An air cylinder rolls a body form by its shoulder. Your bar carries the cylinder's force from a lug to two pillars on the form.

Origin at the first pillar, y along the body, x outwards. The pillars are 28 mm across with flat tops in one plane, at (0, 0) and (0, 115). An M16 screw goes down through the bar into each. The lug stands on the bar, 25 wide and 50 long, centred on (21, -93). Two M10 bolts enter it from below at (21, -107) and (21, -79), and a 6 mm spring pin keys it at (21, -93).

The cylinder takes hold at y -130. It pulls with 2,330 N and pushes with 2,490 N, within about 30 degrees of square to the bar, six times a minute for 100,000 cycles. One a year, in a dry room.

The bar is a cantilever: the cylinder works 130 mm beyond the first pillar. That gives up to 2,490 N x 0.13 m = 324 N m, in both directions, at a section with a screw hole in it.

I cut it from quenched and tempered 42CrMo4 plate, 20 mm thick. At the first pillar it is about 51 mm wide, or 34 beside the 17 mm hole. That leaves some 2,300 mm³ and 140 MPa. Mild steel would have little left against fatigue at such a hole.

The outline follows the load. It is 30 mm wide at the lug's free end, widest near the first pillar, and narrower again towards the second, with 100 mm radii at the bends so that no corner starts a crack. The holes are drilled after laser cutting: 17 mm for the M16 screws, 11 for the M10 bolts and 6 for the pin. Blackening is enough indoors.

The part in CadQuery (millimetres):

```python
"""Shoulder bar. The first pillar is at x 160, y 655 here, and the bar's underside lies on z = 0."""

import cadquery as cq

CLEAR = {4: 4.5, 5: 5.5, 6: 6.6, 8: 9, 10: 11, 12: 13, 16: 17}

PRESS_Y = (0, 525)
ROLL_Y = PRESS_Y[1]
ROLL_EYE = (181, -188)
CONE_H = 4
ROD_END_W = 16
SHOULDER_X = 160
SHOULDER_Y = (655, 770)
SHOULDER_BAR_T = 20
LUG_L = 50
LUG_Y = ROLL_Y + ROD_END_W / 2 + CONE_H  # its face; a cone spacer on each side of the rod end's ball lets the form pitch by 13 degrees
LUG_BOLT_Y, LUG_PIN_Y, KEY_D = (11, 39), 25, 6  # from that face; a spring pin keys the lug

# corners (x, y, radius)
corners = [
    (ROLL_EYE[0] - 15, LUG_Y, 2),
    (ROLL_EYE[0] + 15, LUG_Y, 2),
    (ROLL_EYE[0] + 15, LUG_Y + LUG_L, 100),
    (SHOULDER_X + 16, SHOULDER_Y[1] + 18, 8),
    (SHOULDER_X - 16, SHOULDER_Y[1] + 18, 8),
    (SHOULDER_X - 23, SHOULDER_Y[0] - 10, 100),
]

profile = cq.Sketch().polygon([(x, y) for x, y, r in corners + corners[:1]])
for x, y, r in corners:
    profile = profile.reset().vertices(cq.selectors.NearestToPointSelector((x, y, 0))).fillet(r)
profile = profile.reset()

result = (
    cq.Workplane("XY").placeSketch(profile).extrude(SHOULDER_BAR_T)
    .faces(">Z").workplane(origin=(0, 0, 0))
    .pushPoints([(SHOULDER_X, y) for y in SHOULDER_Y]).hole(CLEAR[16])
    .pushPoints([(ROLL_EYE[0], LUG_Y + y) for y in LUG_BOLT_Y]).hole(CLEAR[10])
    .pushPoints([(ROLL_EYE[0], LUG_Y + LUG_PIN_Y)]).hole(KEY_D)
)
```
